Molten dross falls on the gabled roof of a fume duct under a plasma cutting bed. An eave on each side must carry it past the duct's fittings to a loose tray.

Measured in mm from the duct's middle line and the floor:
- The roof's upper face falls at 32° and reaches its lower bend 169 out, 302 up. The duct is 781 long, between walls 797 apart.
- To be sheltered: hinges out to 184, and floor screws and the duct's foot out to 212. The screws lie within 362 of mid-length.
- An open damper's lip rises to 279 at 198 out.
- The tray's wall starts 228 out, is 5 thick and 100 high. It is 680 long, midway along the duct. The tray is hoisted straight up past the eave.
- The arc's flame reaches the eave.
- Each table has four ducts: 320 eaves a year.

The eave simply carries the roof's slope further, so a flat strip is enough: 765 x 92 mm, laser-cut from S235, with no bend. It is 5 mm thick because it lies in the flame and takes molten drops.

Of the 92 mm, 30 mm lap up the roof. About 4 mm of that lies over the bend, and the rest rests flat for welding. The lap's upper edge stands 5 mm up across the slope, so some dross gathers behind it and must be scraped off when the trays are emptied. The other 62 mm reach down and out to 224 mm from the middle. That covers the hinges, the screws and all but the ends of the duct's foot, and still leaves 4 mm for the tray to rise past. The underside clears the open damper's lip by about 5 mm.

Dross has to jump 9 mm sideways to land inside the tray's wall. It falls 174 mm, which takes 0.19 s, so sliding off at about 60 mm/s is enough. But the eave is 85 mm longer than the tray, as it must cover the screws and the duct's foot. What leaves its last 42 mm at each end falls on the floor beside the tray, and must be swept up when the trays are out.

The strip stops 8 mm short of each end of the duct, 16 mm from the walls. It is painted with the duct.

The model, in CadQuery:

```python
"""Duct eave. Carries the roof on over the damper's hinges and the duct's screws, to the tray.

Drawn flat: x runs along the duct, y = 0 is the roof's lower bend, +y points down the slope, and z = 0 is the underside.
"""

import cadquery as cq

PLATE = 12
ZONE_PITCH = 809
DUCT_T = 5
DUCT_GAP = 8
DUCT_L = ZONE_PITCH - PLATE - 2 * DUCT_GAP
EAVE_LAP, EAVE_REACH = 30, 62

result = (
    cq.Workplane("XY")
    .center(0, (EAVE_REACH - EAVE_LAP) / 2)
    .rect(DUCT_L - 2 * DUCT_GAP, EAVE_LAP + EAVE_REACH)
    .extrude(DUCT_T)
)
```
